The user switches a small quadcopter on and off with this button. It passes the finger's push through the roof to a switch on the circuit board below.

Heights are from the top of that board, on the switch's axis. The switch's plunger is 3.5 mm in diameter, ends at 9.5 mm, moves 0.25 mm and needs 1.6 N. The switch's body ends at 3.5 mm. The roof has a 7.4 mm round hole; its outer face is at 11 mm on the axis, and its underside comes down to about 9.6 mm close round the hole. The button must stay with the switch when the roof is lifted off, must not fall out through the hole, and must still be felt when it is pressed. Yearly need: 500,000.

A 7 mm round in the 7.4 mm hole leaves 0.2 mm all round, so it doesn't bind. It is moulded in ABS.

The top stands at 11.7 mm, 0.7 mm proud of the roof on the axis, and still 0.45 mm proud there when pressed. Its edge is rounded 0.4 mm for the finger.

A flange 8.6 mm across sits under the roof. It overlaps the hole by 0.6 mm a side, and by 0.4 mm when the button is pushed fully over. Its top is at 9.4 mm, about 0.2 mm short of the roof, so the roof never presses the switch.

The plunger goes 2 mm into a seat from below. Three small ribs in the seat are crushed as it is pushed on and take up the moulding's tolerance; 2.2 mm of plastic remains above to carry the push. The seat is 3.6 mm across, which leaves 0.05 mm all round the plunger; the ribs' tips lie on a 3.4 mm circle, so they alone grip it, and each is crushed by 0.05 mm. A seat of 3.47 mm, 0.03 mm less than the plunger, would grip with its whole wall, and one moulded a little small would have to be forced on against the switch.

The part in FreeCAD (millimetres):

```python
"""Power button. z = 0 is its underside, 7.5 mm above the top of the circuit board; BUTTON_Z and BOARD_Z are heights above the ground."""

import math
import FreeCAD as App
import Part
from FreeCAD import Vector

BOARD = 0.8  # circuit boards
CRUSH_D, CRUSH = 0.9, 0.05  # diameter of the ribs in the plunger's seat, and how far they are crushed
BUTTON_D = 7
BUTTON_Z = 37.5
BUTTON_H = 4.2
BUTTON_FLANGE = 0.8
BUTTON_FLANGE_T = 1.9
SEAT_PLAY = 0.1  # by which the seat's bore is wider than the plunger, so that only the ribs grip
BOARD_Z = 29.2
SWITCH_H = 9.5
SWITCH_PLUNGER_D = 3.5


def polar(radius, degrees):
    return radius * math.cos(math.radians(degrees)), radius * math.sin(math.radians(degrees))


def peg(x, y, z0, z1, d0, d1=None):
    """An upright round, d0 across at z0 and d1 at z1."""
    foot = Vector(x, y, z0)
    if d1 and d1 != d0:
        return Part.makeCone(d0 / 2, d1 / 2, z1 - z0, foot)
    return Part.makeCylinder(d0 / 2, z1 - z0, foot)


def crush_ribs(seat_d, mouth, floor):
    """Three round ribs with a lead-in, which grip what is pushed into a seat."""
    spots = [polar((seat_d + CRUSH_D) / 2 - CRUSH, turn) for turn in (0, 120, 240)]
    lead_in = mouth + 0.6
    return [
        peg(x, y, mouth, lead_in, CRUSH_D - 0.4, CRUSH_D).fuse(peg(x, y, lead_in, floor, CRUSH_D))
        for x, y in spots
    ]


button = Part.makeCylinder(BUTTON_D / 2 + BUTTON_FLANGE, BUTTON_FLANGE_T)  # captive under the roof
button = button.fuse(peg(0, 0, BUTTON_FLANGE_T, BUTTON_H, BUTTON_D, BUTTON_D - 0.15)).removeSplitter()
button = button.makeFillet(0.4, [e for e in button.Edges if e.CenterOfMass.z > BUTTON_H - 0.01])
depth = BOARD_Z + BOARD + SWITCH_H - BUTTON_Z
button = button.cut(peg(0, 0, 0, depth, SWITCH_PLUNGER_D + SEAT_PLAY))
button = button.multiFuse(crush_ribs(SWITCH_PLUNGER_D, 0.1, depth)).removeSplitter()

result = button
Part.show(result)
```
